Water from a telescopic pump pipe passes through this length of pipe to the discharge hose of a drainage robot.

Distances run rearward from the bottom of the front socket.
- Front: a 6061 aluminium guide ring with a socket 273.5 mm in diameter and 8 mm deep.
- Rear: a 6061 hose tail with the same socket, whose bottom lies at 556 mm.
- A clamp 20 mm wide and 273 mm in bore grips the pipe at 258 mm.
- A sliding inner pipe, 250 mm outside, reaches in as far as 505 mm and must not touch.
- Both joints must be watertight and permanent.
- Loads: 2.5 bar inside; 1 kN m of bending at the front joint.
- Dirty water, outdoors, -10 to 50 °C.
- 60 pieces a year.

Stock tube has the right nominal outside for both sockets and the clamp, so the part is 273 × 4 mm tube in 6061-T6, sawn square to 556 mm. Extruded tube this wide can be over 1 mm off its nominal outside, and the sockets leave only 0.5 mm of play. So it must be ordered with that tolerance all on the plus side, held round on plugs, and turned to 273 mm over 10 mm at each end and 30 mm under the clamp. Even 2.5 mm of wall left there would do: the two stresses below would then be about 13 and 7 MPa. Off the plugs the tube springs oval again, so each end must be squeezed across its widest diameter as it enters its socket. The alloy matches both neighbours, so the joints can be TIG welded all round.

The 4 mm wall leaves a 265 mm bore, 7.5 mm clear of the inner pipe on every side. Load hardly tests it. Pressure gives 0.25 × 265 / (2 × 4) = 8 MPa round the pipe, and 1 kN m of bending gives about 4.5 MPa at the front joint. That leaves ample reserve for the strength that 6061 loses beside a weld.

The length fills the space between the two socket bottoms, so the sockets set the hose tail's distance and squareness without a gauge.

The part in build123d (millimetres):

```python
"""Rear outer pipe."""

from functools import cache
from build123d import *

OUTER_D = 273
OUTER_WALL = 4
RING_X = (-110, 170)
RING_L = 80
SOCKET = 8
TAIL_X = 790


def stock_tube(d, wall, length):
    with BuildPart() as tube:
        with BuildSketch():
            Circle(d / 2)
            Circle(d / 2 - wall, mode=Mode.SUBTRACT)
        extrude(amount=length)
    return tube.part


REAR_PIPE_X = (RING_X[1] + RING_L - SOCKET, TAIL_X + SOCKET)


@cache
def make_rear_outer_pipe():
    return stock_tube(OUTER_D, OUTER_WALL, REAR_PIPE_X[1] - REAR_PIPE_X[0])


result = make_rear_outer_pipe()
```
